Design the pipe that takes cold R134a vapour from a chiller's evaporator down to its suction accumulator, at up to 10.3 bar; both ends are fixed to the frame and torch brazed. The evaporator ends in a stainless tube, 8 mm outside, that points straight down; from that end, the accumulator's upward socket (9.63 mm bore, 12 mm deep) has its mouth 63.3 mm lower, 61.5 mm to the left and 19.9 mm forward. The compressor's top is 40 mm below the tube's end, 6 mm of insulation must fit round the pipe against dew, and we build 1,500 a year.

The line has to fit over one tube and into a socket. Copper tube of 9.53 mm with a 0.7 mm wall does both without a fitting: its 8.13 mm bore slides over the 8 mm evaporator tube, and its outside enters the 9.63 mm socket. Both gaps are under 0.07 mm all round, right for brazing, and both laps are 12 mm long.

The route is down, across and down, with two 90° bends of 24 mm radius. The level part is 27 mm below the evaporator's end. That leaves 15 mm of straight tube at the top, just enough for the lap and 3 mm more; a radius above 27 mm would run the curve into the joint.

With 6 mm of insulation, the level part reaches 38 mm below the evaporator's end and still clears the compressor by 2 mm.

No loop is needed, because neither end moves. Pressure asks little: at the thinned outside of a bend, 10.3 bar gives 1.03 × 8.13 / (2 × 0.58) = 7 MPa.

The part in FreeCAD (millimetres):

```python
"""Vapour line, in the cabinet's axes: x to the right, y to the rear, z up from the ground.

The evaporator's tube ends at (-23.5, 195.4, 245).
"""

from math import sqrt

import FreeCAD as App
import Part
from FreeCAD import Vector

FOOT = 16
T, CHASSIS_T = 1.2, 1.5
BASE_Z = FOOT + T
FLOOR = BASE_Z + CHASSIS_T
TANK_Y = 270
PIPE_R = 24
EVAPORATOR = dict(r=66, reach=42, start=285, end=245)
SUCTION_D, LINE_WALL, LAP = 9.53, 0.7, 12
SLEEVE_T = 6
ACCUMULATOR = Vector(-81, 164, FLOOR + SLEEVE_T)
ACCUMULATOR_H = 145
ACCUMULATOR_PORTS = [(-4, 11.5), (-4, -11.5), (12, 0)]  # in, out, injection
Y, Z = Vector(0, 1, 0), Vector(0, 0, 1)


def tube(path, d, wall):
    first = path.Edges[0]
    start, along = first.valueAt(first.FirstParameter), first.tangentAt(first.FirstParameter)
    outer, inner = [
        path.makePipeShell([Part.Wire(Part.makeCircle(r, start, along))], True, False)
        for r in (d / 2, d / 2 - wall)
    ]
    return outer.cut(inner)


def bent(corners, radius):
    """Straight runs joined by right-angled bends."""
    edges = []
    start = corners[0]
    for before, corner, after in zip(corners, corners[1:], corners[2:]):
        back = (before - corner).normalize()
        ahead = (after - corner).normalize()
        a, b = corner + back * radius, corner + ahead * radius
        middle = corner + (back + ahead) * (radius * (1 - 1 / sqrt(2)))
        edges += [Part.LineSegment(start, a).toShape(), Part.Arc(a, middle, b).toShape()]
        start = b
    edges.append(Part.LineSegment(start, corners[-1]).toShape())
    return Part.Wire(edges)


def hoop(a, b, top):
    """Down from a, across at the height top, and down to b."""
    return [a, Vector(a.x, a.y, top), Vector(b.x, b.y, top), b]


COIL_LEG = App.Rotation(Z, EVAPORATOR["start"]).multVec(Vector(EVAPORATOR["r"], -EVAPORATOR["reach"], 0))
COIL_OUT = COIL_LEG + Y * TANK_Y
VAPOUR_IN = ACCUMULATOR + Vector(*ACCUMULATOR_PORTS[0], ACCUMULATOR_H)
VAPOUR_Z = 218

result = tube(bent(hoop(COIL_OUT + Z * (EVAPORATOR["end"] + LAP), VAPOUR_IN, VAPOUR_Z), PIPE_R), SUCTION_D, LINE_WALL)
Part.show(result)
```
